This upright plate heads a lifting platform for 2,000 kg, and the lift forces at the heel enter the platform through it. Heights are from the floor with the platform down, x from the centre line, in mm.

It fits between side plates 984 apart, from 65 up to a lid at 567. On its front, at x = ±275, sit two pairs of lugs. The lower ones end at 162 and bring up to 25 kN backward and 22 kN down a side; the upper ones, round 440, bring up to 23 kN. Two yokes at x = ±26 lift with 23 kN together.

Above each lower pair a rod's fork passes through, 85 wide, sweeping heights from 172 to 235. Stiffening ribs, 15 thick, flank it on the plate's front, 100 apart.

Cables of 5 and 6 mm, with plugs 15 mm across, pass at x = ±203 and −100, height 225. Behind the plate the outer two run inside welded channels, whose nearer walls reach out to x = ±178. A junction box needs M4 threads at x = −140, heights 375 and 485.

The lugs, yokes and ribs are all welded to one flat face, so I laser-cut the plate from 15 mm S355, 984 x 502, and drill and tap it. A bent or built-up part would only add joints in the load path.

The two windows for the rods decide the rest. Each is 100 wide, flush with the ribs, and leaves 7.5 on both sides of the fork. It runs from 165 to 244: the lower edge stays 3 above the lugs' ends, so their welds lie on whole plate, and the fork has 7 below it and 9 above. R12 corners keep the stress down where the lugs' moment passes the opening into the ribs.

The three cable holes are 20 mm, so the plugs pass through. On the cables' line at x = ±203, the outer two would reach 3 under the ribs, which begin at 210, and break the ribs' welds over 14 right beside the windows. So these two holes sit at x = ±194, which leaves 6 for the weld at the rib and 6 to the channel's wall. I ask the cables' designer to lead both cables through there, 9 nearer the middle; behind the plate they can swing back to their line inside the channels. The box's two M4 holes are tapped into the plate, which is thick enough to need no nuts behind.

The model, in build123d:

```python
"""Face plate."""

import math
from build123d import *

BACK = (0, 1, 0)
UP = (0, 0, 1)
SIDES = (1, -1)
GROMMET_HOLE = 20
FORK_X = 275
DECK_HALF = 500
CHEEK_Z = 65
CHEEK_T = 8
BULKHEAD_TOP = 570
LID_T = 3
FACE_T = 15
LID_Z = BULKHEAD_TOP - LID_T
BETWEEN = DECK_HALF - CHEEK_T
WINDOW_HALF = 50
TIP_LEAD = (FORK_X - 81, 225)  # its hole stays 6 clear of the rib and of the channel's wall
TIP_SCANNER_LEAD = (-100, 225)
JUNCTION_AT = (-140, 430)
POWER_UNITS = {"traction": (40, 500, 180, 140, 70), "steering": (185, 500, 90, 150, 45), "main": (270, 566, 60, 90, 60), "pump": (340, 566, 60, 90, 60),
               "charge": (410, 566, 60, 90, 60), "branch": (275, 435, 70, 70, 35), "fuse": (345, 435, 40, 90, 35), "junction": (410, 436, 60, 96, 25)}
EAR = 7


def sin(degrees):
    return math.sin(math.radians(degrees))


def tan(degrees):
    return math.tan(math.radians(degrees))


def at(point, along=UP, across=None):
    """The place at a point whose z axis lies along a direction."""
    return Plane(point, x_dir=across, z_dir=along).location


def outline(*corners):
    """A sketch through corners (u, v), or (u, v, radius) where they are rounded."""
    ends = []
    for before, here, after in zip(corners[-1:] + corners[:-1], corners, corners[1:] + corners[:1]):
        point, radius = Vector(here[:2]), here[2] if len(here) > 2 else 0
        back, on = (Vector(before[:2]) - point).normalized(), (Vector(after[:2]) - point).normalized()
        half = back.get_angle(on) / 2
        ends.append((point + back * radius / tan(half), point + (back + on).normalized() * (radius / sin(half) - radius), point + on * radius / tan(half)) if radius else (point,))
    return through(ends)


def through(arcs):
    """A sketch along arcs of three points, or single points, with straight lines between them."""
    edges = []
    for here, after in zip(arcs, arcs[1:] + arcs[:1]):
        if len(here) > 1:
            edges.append(Edge.make_three_point_arc(*here))
        if (Vector(after[0]) - Vector(here[-1])).length > 1e-6:
            edges.append(Edge.make_line(here[-1], after[0]))
    return Face(Wire(edges))


def oblong(u0, u1, v0, v1, radius=0):
    return outline((u0, v0, radius), (u1, v0, radius), (u1, v1, radius), (u0, v1, radius))


def holes(diameter, along, points, depth=25):
    """Holes that reach a depth to each side of their points."""
    with Locations(*[at(point, along) for point in points]):
        Hole(diameter / 2, depth)


def plate_y(sketch, thickness, y=0, mode=Mode.ADD):
    """Extrudes a sketch of (x, z) from y backward, along +y."""
    extrude(Plane.XZ.offset(-y) * sketch, thickness, dir=BACK, mode=mode)


FACE_LEADS = [*[(s * TIP_LEAD[0], TIP_LEAD[1]) for s in SIDES], TIP_SCANNER_LEAD]

with BuildPart() as plate:
    plate_y(oblong(-BETWEEN, BETWEEN, CHEEK_Z, LID_Z), FACE_T)
    for x in (FORK_X, -FORK_X):  # windows for the rods' forks
        plate_y(oblong(x - WINDOW_HALF, x + WINDOW_HALF, 165, 244, 12), FACE_T, mode=Mode.SUBTRACT)
    holes(GROMMET_HOLE, BACK, [(x, 0, z) for x, z in FACE_LEADS])
    holes(4, BACK, [(JUNCTION_AT[0], 0, JUNCTION_AT[1] + s * (POWER_UNITS["junction"][3] / 2 + EAR)) for s in SIDES], 10)

result = plate.part
```
